Each arm of our robot is covered by two plastic half shells, 2.6 mm thick, which meet with 0.16 mm for glue. Back the seam from inside, behind the upper arm, round the elbow's point and under the forearm. One part should serve left and right arms.

Datum: the shoulder axis in the arm's middle plane, where the seam lies. The seam's outside passes through 46 behind / 192 below, 38 behind / 322 below, 1 behind / 349 below, 113 ahead / 325 below and 259 ahead / 246 below. Another strip begins at 192 below. The hand's spigot reaches back to 269 ahead.

At the elbow the shells bulge 33 to the body's side and 40 outward (exponent 2.5). Keep open a 6 mm drain in one shell, 12 ahead and 7 to the body's side. A steel tube runs inside, down to 310 below. Chairs hit the elbows. 300 a year.

A butt joint between 2.6 mm edges would crack at the first chair, so the strip gives the glue a face on each shell. It is 20 mm wide, 10 mm under each half.

The seam curves in its plane while the shells curve across it, which a flat strip can't follow. I print it in PA12, ready to fit. Its outer face follows the inside of the body-side shell with 0.18 mm for adhesive; the other shell bulges further, so the glue thickens there, to about 0.7 mm at the strip's edge by the elbow, which a methacrylate adhesive fills. Its back lies 6.5 mm under the arm's outside, so it is about 3.7 mm thick at the seam and little over 2 mm at its edges, and stays some 30 mm clear of the tube at the elbow.

It is symmetrical about the seam, so one part fits both arms. The drain therefore gets two 7 mm cuts, one each side, of which each arm uses one. They lie so near the edge that they open into notches. At the front, the strip stops 2 mm short of the hand's spigot.

The part in CadQuery (millimetres):

```python
"""Elbow strip, drawn in place in a left arm: the seam lies in the plane x = 0, x points away from the body, -y ahead and z up. The shoulder axis is at y = 24, z = 1170."""

import math
import cadquery as cq

ARM = [(22, 1223, 26, 1223, 2, 2, 2, 2), (10, 1222, 38, 1222, 13, 12, 2, 2), (-6, 1215, 54, 1215, 28, 26, 2.1, 2.1), (-20, 1198, 68, 1198, 40, 37, 2.2, 2.3),
       (-28, 1170, 76, 1170, 44, 40, 2.3, 2.6), (-26, 1120, 75, 1120, 42, 37, 2.3, 2.5), (-22, 1050, 72, 1050, 39, 34, 2.3, 2.3),
       (-17, 980, 70, 975, 37, 34, 2.3, 2.3), (-15, 942, 70, 905, 39, 35, 2.3, 2.3), (-19, 924, 62, 848, 41, 34, 2.4, 2.4),
       (-29, 915, 25, 821, 40, 33, 2.5, 2.5), (-46, 914, -25, 824, 38, 33, 2.5, 2.5), (-84, 923, -89, 845, 35, 32, 2.3, 2.3),
       (-143, 942, -148, 876, 30, 29, 2.2, 2.2), (-202, 962, -204, 908, 27, 27, 2.3, 2.3), (-235, 971, -235, 924, 26, 26, 2.6, 2.6),
       (-255, 973, -255, 931, 26, 26, 2.7, 2.7), (-272, 973, -272, 935, 26, 26, 2.7, 2.7)]
HAND_SPIGOT = 10
ARM_WALL = 2.6
SEAM = 0.08  # half the glue line between two halves
STRIP_GLUE = 0.18
STRIP_INSET = 6.5
ARM_STRIP_W, ARM_STRIP_Z = 20, 978  # and where the upper arm's strip meets the two below
PAST = 6  # how far a half's surface runs on past its parting
DRAFT = 0.6  # how far a formed half leans in next to its parting
WRIST_Y = -255
DRAIN, DRAIN_D = (-7, 12, 822), 6  # at the lowest point of each elbow, beside the seam


def running(lengths):
    """The distance from the start to each end of a row of lengths."""
    run = [0]
    for length in lengths:
        run.append(run[-1] + length)
    return run


def stretch(run, s):
    """The index of the length in which the distance s falls."""
    return min(sum(r <= s for r in run), len(run) - 1) - 1


def eased(rows, step, sizes=6):
    """Rows at even steps on smooth curves through the given ones; the first columns are sizes."""
    gaps = [math.dist(a[:sizes], b[:sizes]) / math.sqrt(2) for a, b in zip(rows, rows[1:])]
    rates = [[(v - u) / h for u, v in zip(a, b)] for a, b, h in zip(rows, rows[1:], gaps)]
    slopes = [rates[0], *([2 * p * q / (p + q) if p * q > 0 else 0 for p, q in zip(a, b)] for a, b in zip(rates, rates[1:])), rates[-1]]
    run, out = running(gaps), []
    count = round(run[-1] / step)
    for i in range(count + 1):
        k = stretch(run, i * run[-1] / count)
        h, t = gaps[k], (i * run[-1] / count - run[k]) / gaps[k]
        out.append([(1 + 2 * t) * (1 - t) ** 2 * a + t * (1 - t) ** 2 * h * p + t * t * (3 - 2 * t) * b + t * t * (t - 1) * h * q
                    for a, b, p, q in zip(rows[k], rows[k + 1], slopes[k], slopes[k + 1])])
    return [out[0], *([(u + 4 * v + w) / 6 for u, v, w in zip(a, b, c)] for a, b, c in zip(out, out[1:], out[2:])), out[-1]]


def spot(row, turn):
    """The point of a row's inner half section, turn radians from its crest, with draft next to the parting."""
    u0, v0, u1, v1 = row[:4]
    high, power = row[5], row[7]
    reach = (abs(math.sin(turn)) ** power + abs(math.cos(turn)) ** power) ** (-1 / power)
    across, up = reach * math.sin(turn), reach * math.cos(turn) * high
    across *= 1 - DRAFT * (1 - math.exp(-up / 15)) / max(math.hypot(u1 - u0, v1 - v0) / 2, 20)
    return cq.Vector(-up, (u0 + u1 + across * (u1 - u0)) / 2, (v0 + v1 + across * (v1 - v0)) / 2)


def net(rows, steps=16):
    """Points on the inner half of a body, evenly spaced along each row and running on past the parting."""
    out = []
    past = cq.Vector(PAST, 0, 0)
    for row in rows:
        fine = [spot(row, math.pi * (k / 96 - 0.5)) for k in range(97)]
        flare = (fine[-1] - fine[0]).normalized() * (PAST * DRAFT / 15)
        fine = [fine[0] + past - flare, *fine, fine[-1] + past + flare]
        run = running((b - a).Length for a, b in zip(fine, fine[1:]))
        marks = [(stretch(run, s), s) for s in (run[-1] * k / steps for k in range(steps + 1))]
        out.append([fine[i] + (fine[i + 1] - fine[i]) * ((s - run[i]) / (run[i + 1] - run[i])) for i, s in marks])
    return out


def grown(points, by):
    """A net moved outward along its normals (inward if by is negative); its first and last rows stay flat."""
    last, wide, out = len(points) - 1, len(points[0]) - 1, []
    normal = lambda i, j: (points[i][min(j + 1, wide)] - points[i][max(j - 1, 0)]).cross(points[min(i + 1, last)][j] - points[max(i - 1, 0)][j]).normalized()
    middle = points[last // 2]
    by *= math.copysign(1, normal(last // 2, wide // 2).dot(middle[wide // 2] - (middle[0] + middle[-1]) * 0.5))
    for i, row in enumerate(points):
        moves = [normal(i, j) * by for j in range(wide + 1)]
        if i in (0, last):
            axis = (row[-1] - row[0]).cross(row[wide // 2] - row[0]).normalized()
            moves = [m - axis * (m - moves[wide // 2]).dot(axis) for m in moves]
        out.append([p + m for p, m in zip(row, moves)])
    return out


def lofted(rows):
    """The solid under a net."""
    return cq.Solid.makeLoft([
        cq.Wire.assembleEdges([cq.Edge.makeSpline(r, parameters=list(range(len(r)))), cq.Edge.makeLine(r[-1], r[0])])
        for r in rows
    ])


def inset_line(points, by, step=11):
    """Points at even steps along a curve through the given ones, moved so far to its left."""
    curve = cq.Edge.makeSpline([cq.Vector(*p, 0) for p in points])
    count = round(curve.Length() / step)
    shares = [k / count for k in range(count + 1)]
    return [(curve.positionAt(t) + cq.Vector(0, 0, by).cross(curve.tangentAt(t))).toTuple()[:2] for t in shares]


ARM_ROWS = eased(ARM, 9)

arm_inside = cq.Workplane(obj=lofted(grown(net(ARM_ROWS), -ARM_WALL - STRIP_GLUE)))

back = inset_line([r[:2] for r in ARM_ROWS[:0:-1]] + [r[2:4] for r in ARM_ROWS[1:]], -STRIP_INSET)
core = cq.Workplane("YZ", origin=(-ARM_STRIP_W, 0, 0)).spline(back).close().extrude(2 * ARM_STRIP_W)

drain = (
    cq.Workplane("XY", origin=(DRAIN[0], DRAIN[1], DRAIN[2] - 20))
    .circle((DRAIN_D + 1) / 2)
    .extrude(40)
)

# One band behind the seam, alike on both sides of it; the lower length is the point of the elbow
low, high = 750, ARM_STRIP_Z - SEAM
front = WRIST_Y + HAND_SPIGOT + 2

result = (
    cq.Workplane("XY", origin=(-ARM_STRIP_W / 2, front, low))
    .box(ARM_STRIP_W / 2, 150 - front, high - low, centered=False)
    .intersect(arm_inside)
    .cut(core)
    .cut(drain)
    .solids("<Z")
    .mirror("YZ", union=True)
)
```
